- Closes the circuit-board side of a small geared drive and, on most drives, holds a joint's pivot.
- 800 a year; another 800 drives need the same cover with the cable leaving at +Y.
- Datum: output axis, X to the tail, Y across; heights outward from the body's seam.
- Body: X −8.8 to 26.9, Y ±9.8, corners rounded 5 at the nose and 2.5 at the tail. Its board cavity opens at the seam, X −7.3 to 26, Y ±8.7, and passes inside the screws: (−7.3, −3.5), (−0.8, −8.7), (20, −8.7), (26, −2.6), (26, 2.6), (22.6, 6.1), (15, 6.1), (12.4, 8.7), (−0.8, 8.7), (−7.3, 3.5), corners rounded 1.6. The board lies 0.5 inside, parts outward.
- Link plates lie at height 2.55 beyond X 10.5; before that, plates swing in the same plane.
- Case screws M1.6, heads 3 × 1.1: (−5.6, ±7), (17, 7.7). M2 screws pass at (24.5, ±7.3).
- Pivot: 4 mm steel pin on the axis, pressed in from inside, with a 5.4 × 0.5 head. It takes 30 N, 1.25 beyond the cover.
- Cable: three 0.6 mm wires, leaving at X 9.5, −Y.

With 1,600 covers a year between the two hands, a mould pays, and one mould can serve both if the cable notch is cut afterwards. Here it is 3.4 mm wide, on the −Y side.

The pivot settles the material. Its 30 N, tipping in about 1.85 mm of bore, presses the edge with roughly 33 MPa. Plain nylon would creep; PA6 with 30 % glass bears it. A 6.4 mm boss gives the bore its length. It is moulded small and reamed to 3.96 mm, since the press fit needs a truer hole than the mould gives.

A 0.8 mm rim reaches 0.4 mm into the body's cavity with 0.1 mm play. It centres the cover and keeps the board in. The pocket leaves 1.9 mm under the board for its parts, and a floor of 1.15 mm, or 0.9 mm at the nose.

The nose is 0.25 mm lower than the tail, so that the swinging plates clear it. The screw heads' recesses are 1.65 mm deep, or 1.4 mm at the nose, so the heads stay below the plates. The outer walls have 0.6° of draft.

The part in build123d (millimetres):

```python
"""Left board cover. The body's seam lies at z = -9.2, and outward is -Z."""

import math
from collections import namedtuple
from build123d import *

NOSE, TAIL, HALF_WIDTH = 8.8, 27, 9.8
NOSE_R, TAIL_R, DRAFT, MOULD_PLAY, POCKET_R = 5, 2.5, 0.6, 0.1, 1.6
PAD_Z, NOSE_Z, PAD_X = 11.75, 11.5, 10.5  # link plates lie on the pads, and cheeks swing over the nose
LOWER_SEAM = -9.2
MOUNT_X, MOUNT_Y = TAIL - TAIL_R, HALF_WIDTH - TAIL_R
MOUNTS = [(MOUNT_X, MOUNT_Y), (MOUNT_X, -MOUNT_Y)]
CASE_SCREWS, CASE_SCREW_SEAT = [(-5.6, 7), (-5.6, -7), (17, 7.7)], -10.1
BOARD_ROOM = [(-7.3, -3.5), (-0.8, -8.7), (20, -8.7), (26, -2.6), (26, 2.6), (22.6, 6.1), (15, 6.1), (12.4, 8.7), (-0.8, 8.7), (-7.3, 3.5)]
COVER_FLOOR = -10.6
JOINT_BOARD_Z = -8.7
LEAD_X = 9.5
LEAD_NOTCH = 3.4
PIVOT_D = 4
PIVOT_BOSS_D = 6.4
PIVOT_BOSS_Z = -9.45
Z = Vector(0, 0, 1)
PITCH = {1.6: 0.35, 2: 0.4, 2.5: 0.45, 3: 0.5, 4: 0.7, 8: 1.25}
CLEAR = {1.6: 1.8, 2: 2.2, 2.5: 2.7, 3: 3.2, 4: 4.5, 8: 8.5}
DRILL_POINT = 140
Bore = namedtuple("Bore", "kind d depth sink blind recess", defaults=(0, False, (0, 0)))


def outline(points, radius=0):
    """A polygon of (x, y) or (x, y, corner radius)."""
    with BuildSketch(mode=Mode.PRIVATE) as sketch:
        turn = sum(a[0] * b[1] - a[1] * b[0] for a, b in zip(points, [*points[1:], points[0]]))
        Polygon(*[p[:2] for p in points][:: 1 if turn > 0 else -1], align=None)
        for x, y, r in [(*p, radius)[:3] for p in points]:
            if r:
                fillet(sketch.vertices().sort_by_distance((x, y, 0))[0], r)
    return sketch.sketch


def panel(xs, ys, radius=0):
    return outline([(xs[0], ys[0]), (xs[1], ys[0]), (xs[1], ys[1]), (xs[0], ys[1])], radius)


def discs(d, points=((0, 0),)):
    with BuildSketch(mode=Mode.PRIVATE) as sketch:
        with Locations(*points):
            Circle(d / 2)
    return sketch.sketch


def pad(sketch, start, end, plane=Plane.XY, taper=0, mode=Mode.ADD):
    """Extrudes a sketch between two heights over a plane."""
    extrude(plane.offset(start) * sketch, amount=abs(end - start), dir=plane.z_dir * math.copysign(1, end - start), taper=taper, mode=mode)


def pocket(sketch, start, end, plane=Plane.XY, taper=0):
    pad(sketch, start, end, plane, taper, Mode.SUBTRACT)


def drill(patterns):
    holes = []
    for bore, out, mouths in patterns:
        r, (recess_d, recess) = bore.d / 2, bore.recess
        profile = [(0, 0), *([(recess_d / 2, 0), (recess_d / 2, -recess)] if recess else [])]
        profile += [(bore.sink / 2, 0), (r, r - bore.sink / 2)] if bore.sink else [(r, -recess)]
        profile.append((r, -bore.depth))
        if bore.blind:
            pitch = PITCH[bore.d] if bore.kind == "tap" else 0
            core, end = (bore.d - pitch) / 2, -bore.depth - 2 * pitch
            profile += [*([(core, -bore.depth), (core, end)] if pitch else []), (0, end - core / math.tan(math.radians(DRILL_POINT / 2)))]
        else:
            profile.append((0, -bore.depth))
        hole = revolve(Plane.XZ * outline(profile), Axis.Z, mode=Mode.PRIVATE)
        holes += [Plane(mouth, z_dir=out) * hole for mouth in mouths]
    add(holes, mode=Mode.SUBTRACT)


def case_outline():
    end = TAIL - MOULD_PLAY  # two cases stand tail to tail in a finger's first link
    return outline([(-NOSE, -HALF_WIDTH, NOSE_R), (end, -HALF_WIDTH, TAIL_R), (end, HALF_WIDTH, TAIL_R), (-NOSE, HALF_WIDTH, NOSE_R)])


def nose_step():
    return panel((-NOSE - 1, PAD_X), (-HALF_WIDTH - 1, HALF_WIDTH + 1))


def board_room(inset):
    with BuildSketch(mode=Mode.PRIVATE) as sketch:
        add(outline(BOARD_ROOM, POCKET_R))
        offset(amount=-inset)
    return sketch.sketch


BOARD_COVER_HOLES = [(Bore("ream", PIVOT_D - 0.04, PIVOT_BOSS_Z + NOSE_Z, PIVOT_D + 0.4), Z, [(0, 0, PIVOT_BOSS_Z)])]


def lead_notch(side):
    return panel((LEAD_X - LEAD_NOTCH / 2, LEAD_X + LEAD_NOTCH / 2), (0, side * (HALF_WIDTH + 3)))


def board_cover_moulding():
    """One moulding for both hands of cover. Its rim centres it in the body and keeps the board in."""
    with BuildPart() as cover:
        pad(case_outline(), LOWER_SEAM, -PAD_Z, taper=DRAFT)
        pocket(nose_step(), -PAD_Z, -NOSE_Z)
        pad(board_room(MOULD_PLAY), LOWER_SEAM, JOINT_BOARD_Z - MOULD_PLAY)
        pocket(board_room(0.9), COVER_FLOOR, JOINT_BOARD_Z)
        pad(discs(PIVOT_BOSS_D), COVER_FLOOR, PIVOT_BOSS_Z)
        pocket(discs(PIVOT_D - 0.6), -PAD_Z, PIVOT_BOSS_Z)
        pocket(discs(CLEAR[1.6], CASE_SCREWS), -PAD_Z, LOWER_SEAM)
        pocket(discs(3.2, CASE_SCREWS), -PAD_Z, CASE_SCREW_SEAT)
        pocket(discs(CLEAR[2], MOUNTS), -PAD_Z, LOWER_SEAM)
    return cover.part


side = -1

with BuildPart() as cover:
    add(board_cover_moulding())
    pocket(lead_notch(side), COVER_FLOOR, JOINT_BOARD_Z)
    drill(BOARD_COVER_HOLES)

result = cover.part
```
